Close the cable entry of an outdoor plug against splashes, and ease the cable's bend where it leaves. One sleeve has to serve every rubber cable from 11 to 22 mm, and the installer has only a knife.

It sits in a deck across the plug's neck. With the deck's underside as zero and up as positive, the deck is 2.5 mm thick and has a 25.6 mm hole. Below it the neck's bore is 37 mm wide or more; its mouth is tilted 10°, with its middle at -6.4 mm. Above the deck there is room for 33 mm across and 7 mm of height. The sleeve can be fitted from above, and the cable may drag it down in use.

It works from -25 to +40 °C. We need 50,000 a year, and the mould may use side jaws.

A soft TPE moulding can hug the jacket and be trimmed with a knife. Its bore is stepped, 19, 16, 13 and 10 mm, each step 3 mm long, narrowing inward. The installer cuts away the inner steps until the rest fits tightly: the 10 mm step takes cables from 11 mm, the 19 mm step those from 20 mm.

The three inner steps form a thin cone, about 1 mm thick at its thinnest and free of the outer body, so it can give with the cable.

The sleeve buttons into the deck from above. A 30.6 mm flange rests on top, so a dragging cable seats it harder, and a barb 1.5 mm proud of the hole keeps it from rising. The waist is 0.4 mm oversize in radius to seal in the hole. The nose ends at -9.5 mm, about 3 mm past the middle of the mouth, and leads the cable clear of the rim. Two jaws form the waist, so nothing has to be stripped off the tool.

The part in CadQuery (millimetres):

```python
"""Cable sleeve. Buttoned into the deck from inside, so a pull on the cable seats its flange."""

from math import radians, tan
import cadquery as cq

DRAFT = 0.6
ROOT = 0.5
WALL = 2.5
ENTRY_R = 12.8
SLEEVE_L, SLEEVE_NOSE_R, SLEEVE_BORE_R, SLEEVE_WALL = 9.5, 12.5, 11.5, 1.1
SLEEVE_FLANGE_R, SLEEVE_FLANGE_T, BARB, SQUEEZE = 15.3, 2.5, 1.5, 0.4
SLEEVE_BORES, SLEEVE_STEP = (19, 16, 13, 10), 3


def lean(height):
    return height * tan(radians(DRAFT))


def sleeve_bore():
    """Radius and height of each corner of the stepped bore, from the nose up."""
    return [(d / 2, SLEEVE_STEP * (k + end) - SLEEVE_L) for k, d in enumerate(SLEEVE_BORES) for end in (0, 1)]


bore, waist, top = sleeve_bore(), ENTRY_R + SQUEEZE, WALL + SLEEVE_FLANGE_T
(root_r, root_z), (lip_r, lip_z) = bore[1], bore[-1]
half = (
    cq.Sketch()
    .polygon([
        *bore, (lip_r + SLEEVE_WALL, lip_z), (root_r + SLEEVE_WALL, root_z),
        (SLEEVE_BORE_R, root_z), (SLEEVE_BORE_R + lean(top - root_z), top),
        (SLEEVE_FLANGE_R, top), (SLEEVE_FLANGE_R, WALL), (waist, WALL), (waist, 0),
        (ENTRY_R + BARB, 0), (ENTRY_R + BARB, -BARB), (SLEEVE_NOSE_R, -SLEEVE_L), bore[0],
    ])
    .vertices("<Y")
    .fillet(2 * ROOT)
    .reset()
)
sleeve = cq.Workplane("XZ").placeSketch(half).revolve(360, (0, 0, 0), (0, 1, 0))

result = sleeve
```
